An open toothed belt raises a robot's carriage. Its two ends must be held on the carriage by one piece that stands inside the belt's loop.

Datum: x = 0 at the belt's middle, y = 0 at its inner face, positive into the loop, z = 0 at the underside of the carriage's ear.

- Belt AT5, 16 mm wide; teeth 1.2 mm high, 3.6 mm wide at the root, 2.5 mm at the tip
- Ends meet at z = -53.5
- Ear: two M4 screws from above, x = -18 and -6, y = 8.5
- Two clamps, 32 mm long, seat at y = 3.5; M4 screws at x = -13.5, z = -38.5, -48, -71.5 and -81
- The belt's other run has its tooth tips at y = 23; the carriage's side is at x = -24
- Peak pull 300 N, up or down
- 300 a year, dry indoor use

The belt's teeth should carry the pull, with the clamps only keeping them engaged. Six grooves hold each end: the pull alone gives 300 / 6 = 50 N a tooth. At the tight end, the tension that is left in the other end comes on top. The pull goes both ways, and close to the driving pulley the short run takes nearly all of it: to stay taut there, the belt needs about 300 N at rest. Pulled the other way, that end then bears nearly 600 N, or 100 N a tooth. The cords carry 1260 N. Running on a pulley, eight teeth carry 450 N, or 56 N each, and by that figure six would carry only 337 N. But clamped teeth don't run in and out, and can't climb from their grooves: 100 N on a root of 3.6 x 16 mm is a shear of 1.7 N/mm², which is little for the belt's polyurethane. One clamped end must still be pulled to 900 N before the first lift is used, to show that no tooth creeps out.

I mill the anchor from 6061. The body is a 10 mm plate, thick enough to take the ear's two screws in its top edge and far from the other belt run. A pad 17 mm wide rises 3.5 mm from it to the belt's face; beside it lies the clamps' seat.

The grooves are plain 60° vees, so one form cutter makes them all. Each is 3.9 mm wide at the mouth and narrows to 2.5 mm at a depth of 1.2 mm, where the tooth's tip sits. They keep the 5 mm pitch, with one place left out in the middle, where the belt's ends meet.

The four clamp threads go right through. Above the pad the outer edge slants in toward the ear.

CAD program (CadQuery, mm):

```python
"""Belt anchor. Stands inside the lift belt and carries the carriage by its ear; its grooves look forward, to -y, and take the belt's two ends.

The brief's datum lies at x = 49, y = 69.88, z = 20 here; the axes point the same way."""

import math
import cadquery as cq

LEAD_IN = 0.5
PITCH = {2: 0.4, 2.5: 0.45, 3: 0.5, 4: 0.7, 5: 0.8, 6: 1}
DRILL_POINT = 0.3
AT5_PITCH, AT5_LAND, AT5_RIM = 5, 0.61, 17  # AT5 with steel cords: eight teeth in mesh carry 450 N, the cords 1260 N
LIFT_TEETH = 16
JACK_Y = 82
LIFT_BELT_X = 49
BELT_ROOM = 20
EAR_X, ANCHOR_SCREWS_X, ANCHOR_X, ANCHOR_T = 48, (31, 43), 26, 10
CLAMP_Z = -33.5
CLAMP_L = 32
CLAMP_RISE = 3.5
BELT_END_GAP = 5
CLAMP_GROOVE, CLAMP_VEE, CLAMP_TEETH = 3.9, 60, 6
CLAMP_HOLES = [(35.5, z) for z in (-1.5, -11)]  # x, and z from the clamp's middle


def tap(d, grip):
    """The cutter of a blind thread for a screw that enters by grip, down from the origin."""
    depth, core, beyond = grip + 2 * PITCH[d], d - PITCH[d], 2 * PITCH[d]
    return (
        cq.Workplane("XZ")
        .polyline([
            (0, 0),
            (d / 2, 0),
            (d / 2, -depth),
            (core / 2, -depth),
            (core / 2, -depth - beyond),
            (0, -depth - beyond - DRILL_POINT * core),
        ])
        .close()
        .revolve(360, (0, 0), (0, 1))
    )


LIFT_R = LIFT_TEETH * AT5_PITCH / (2 * math.pi)
BELT_FACE = JACK_Y - LIFT_R + AT5_LAND  # the inside of the lift belt's front run
ANCHOR_FRONT, ANCHOR_TEETH_X = BELT_FACE + CLAMP_RISE, (LIFT_BELT_X - AT5_RIM / 2, LIFT_BELT_X + AT5_RIM / 2)
ANCHOR_SCREWS = [(x, ANCHOR_FRONT + ANCHOR_T / 2) for x in ANCHOR_SCREWS_X]
CLAMPS_Z = [CLAMP_Z + s * (CLAMP_L / 2 + LEAD_IN) for s in (1, -1)]
CLAMP_SCREWS = [(x, z + dz) for z in CLAMPS_Z for x, dz in CLAMP_HOLES]
CLAMP_GROOVES = [CLAMP_Z + s * (BELT_END_GAP / 2 + (k + 0.5) * AT5_PITCH) for s in (-1, 1) for k in range(CLAMP_TEETH)]
CLAMP_GROOVE_DEEP = CLAMP_GROOVE / 2 / math.tan(math.radians(CLAMP_VEE / 2))

top, bottom, (inner, outer) = CLAMPS_Z[0] + CLAMP_L / 2, CLAMPS_Z[1] - CLAMP_L / 2, ANCHOR_TEETH_X

plate = (
    cq.Workplane("XZ", origin=(0, ANCHOR_FRONT, 0))
    .polyline([(ANCHOR_X, bottom), (outer, bottom), (outer, top), (EAR_X, BELT_ROOM), (ANCHOR_X, BELT_ROOM)])
    .close()
    .extrude(-ANCHOR_T)
)

# The toothed face, from the bottom groove up
teeth = [(ANCHOR_FRONT, bottom), (BELT_FACE, bottom)]
for z in sorted(CLAMP_GROOVES):
    teeth += [
        (BELT_FACE, z - CLAMP_GROOVE / 2),
        (BELT_FACE + CLAMP_GROOVE_DEEP, z),
        (BELT_FACE, z + CLAMP_GROOVE / 2),
    ]
teeth += [(BELT_FACE, top), (ANCHOR_FRONT, top)]
rack = cq.Workplane("YZ", origin=(inner, 0, 0)).polyline(teeth).close().extrude(outer - inner)

anchor = plate.union(rack)

for x, y in ANCHOR_SCREWS:
    anchor = anchor.cut(tap(4, 8.5).translate((x, y, BELT_ROOM)))

clamp_holes = (
    cq.Workplane("XZ", origin=(0, ANCHOR_FRONT, 0))
    .pushPoints(CLAMP_SCREWS)
    .circle(4 / 2)
    .extrude(-ANCHOR_T)
)

result = anchor.cut(clamp_holes)
```
